Design the pin on which a freezer door turns at its lower hinge, for 2,000 freezers a year. It stands upright in the 14 mm bore of a 6 mm steel bracket and enters a plastic bush in the door, whose bore narrows from 14.4 mm at the bracket's top face to 13.9 mm at its closed end 28 mm higher; the door is lowered onto the pin, and its 18 kg must rest on the bush's flange, not on the pin's tip. When someone pushes the fully open door against its stop with 220 N at the handle, the pin takes 4.5 kN sideways, centred 13.8 mm above the bracket's underside.

The sideways push sets diameter and steel. The pin is held at its head, under the bracket, so it bends over the full 13.8 mm. At 13.7 mm diameter that gives 4,500 × 13.8 / 252 mm³ = 246 MPa. S355 carries it; a steel of 235 MPa would yield.

The same diameter leaves 0.3 mm in the bracket and 0.2 mm in the narrow end of the bush. The shank is 32 mm long: 6 mm in the bracket and 26 mm above it. It ends 2 mm short of the bush's closed end, so the flange carries the door. A 1 mm chamfer on the tip guides the bush as the door comes down.

The head, 22 mm across and 3 mm thick, gives a 4 mm ledge under the bracket, and its rim is welded there. The pin is turned from bar in one chucking, which keeps head and shank true to each other, and zinc plated after welding.

The model, in CadQuery:

```python
"""Pivot pin, drawn upside down: z = 0 is the bracket's underside, and the shank, which points up in the freezer, runs to -z."""

import cadquery as cq

PLATE = 6
PIN_D = 14
PIN_L = 26
PIN_PROFILE = [(PIN_D - 2.3, -PIN_L - PLATE), (PIN_D - 0.3, 1 - PIN_L - PLATE), (PIN_D - 0.3, 0), (22, 0), (22, 2.5), (21, 3)]


def turned(*profile):
    """A round body about z, from (diameter, z) corners."""
    return (
        cq.Workplane("XZ")
        .polyline([(d / 2, z) for d, z in profile])
        .close()
        .revolve(360, (0, 0, 0), (0, 1, 0))
    )


pin = turned((0, -PIN_L - PLATE), *PIN_PROFILE, (0, 3))

result = pin
```
